A plastic model tender is too light to stay on its track, and this part must add at least 50 g as low as possible. It lies on a flat floor; measure from the floor's middle, x rearward. A rim leaves a space of 93.3 × 29.5 mm, but a 3.2 mm round post, 1.2 mm high, stands in it at x 46. On the centreline, two 4 mm pegs, 3.2 mm high, rise at x −27.5 and 33.5 to locate the part, and two posts, 4.5 mm across, come down to the floor at x −13 and 11.9 and must not be touched. It is hidden, lives in dry rooms and must not rattle or rust; 50,000 are needed a year.

Steel gives the mass in a thin layer: 89 × 29 × 3 mm less the holes is 7.5 cm³, or 59 g. A flat plate also suits the volume, as one stroke of a compound die pierces and blanks it from strip. Tumbling takes off the burrs and zinc plating keeps rust away.

The plate is centred at x −1.5, so its rear edge stops at x 43, 1.4 mm short of the round post. Its 2 mm corners stay clear of the rim's corners.

Two 4.4 mm holes fit over the pegs with 0.4 mm of play, close enough to place it by hand. The holes for the descending posts are 5.4 mm, 0.9 mm over size, so the posts reach the floor without touching steel. Contact cement holds the plate down and stops any rattle.

CAD program (OpenSCAD, mm):

```openscad
// Weight.

$fn = 96;

truck_x = [-27.5, 33.5];
screw_x = [-13, 11.9];
weight = [89, 29, 3];
weight_x = -1.5;
weight_r = 2;
weight_holes = [4.4, 5.4];

eps = 0.01;

module holes(places, d) {
    for (x = places)
        translate([x, 0, -eps])
            cylinder(d = d, h = weight[2] + 2 * eps);
}

difference() {
    translate([weight_x, 0, 0])
        linear_extrude(weight[2])
            offset(r = weight_r)
                square([weight[0] - 2 * weight_r, weight[1] - 2 * weight_r], center = true);

    holes(truck_x, weight_holes[0]);
    holes(screw_x, weight_holes[1]);
}
```
